Design the pin about which a walking robot's foot rolls from side to side. It runs front to back through the ankle's cross shaft and carries a bearing at each end.

From the centre of the cross:
- Cross shaft: a 22 mm steel barrel with a 12 mm hole straight across its middle. The pin must stay fixed in it.
- Bearings: two, 10 × 22 × 6 mm, their inner ends 12 mm in front of and behind the centre. They sit in the foot, and are pushed on from outside during assembly.

Each bearing carries up to 1,000 N, and the load reverses at every step. The foot rolls 20 degrees either way. We build 30 robots a year with one pin in each foot.

The neighbours ask for two diameters, so this is a stepped pin, turned from 42CrMo4 bar in two chuckings.

The middle is 11.97 mm across and 24 mm long. It slides into the 12 mm hole and is bonded there, so no cross-hole weakens it. Its ends form the shoulders for the bearings' inner rings. Each journal is 10.006 mm across for a light press fit and 6 mm long, the bearing's full width, with a 0.5 mm chamfer to start the ring.

The pin bends most in its middle, 15 mm from the middle of each bearing. Even if the cross held it only at the centre, that would be 1,000 × 15 = 15,000 N mm, or 89 MPa in the 11.97 mm section. At the shoulder of the 10 mm journal the load acts 3 mm away: 1,000 × 3 = 3,000 N mm, or 31 MPa before the corner's notch effect. Strength alone would allow a softer metal. I keep steel because a ring pressed onto aluminium would bruise the seat and could work loose under reversing load.

CAD program (CadQuery, mm):

```python
"""Roll pin."""

import cadquery as cq

K5 = 0.006
CLOSE = 0.03  # a seat that centres, or a pin that slides in
LEAD_IN = 0.5

ANKLE_BEARING_BORE = 10  # 6900; it stands proud of its seat, toward the cross
ANKLE_BEARING_WIDTH = 6
ANKLE_BEARING_PROUD = 1
FOOT_BLOCK_Y = 13

ROLL_PIN_D = 12

j = ANKLE_BEARING_BORE + K5
shoulder = FOOT_BLOCK_Y - ANKLE_BEARING_PROUD

journals = (
    cq.Workplane("XY")
    .cylinder(2 * (shoulder + ANKLE_BEARING_WIDTH), j / 2)
    .edges("%CIRCLE")
    .chamfer(LEAD_IN)
)

result = journals.union(
    cq.Workplane("XY").cylinder(2 * shoulder, (ROLL_PIN_D - CLOSE) / 2)
)
```
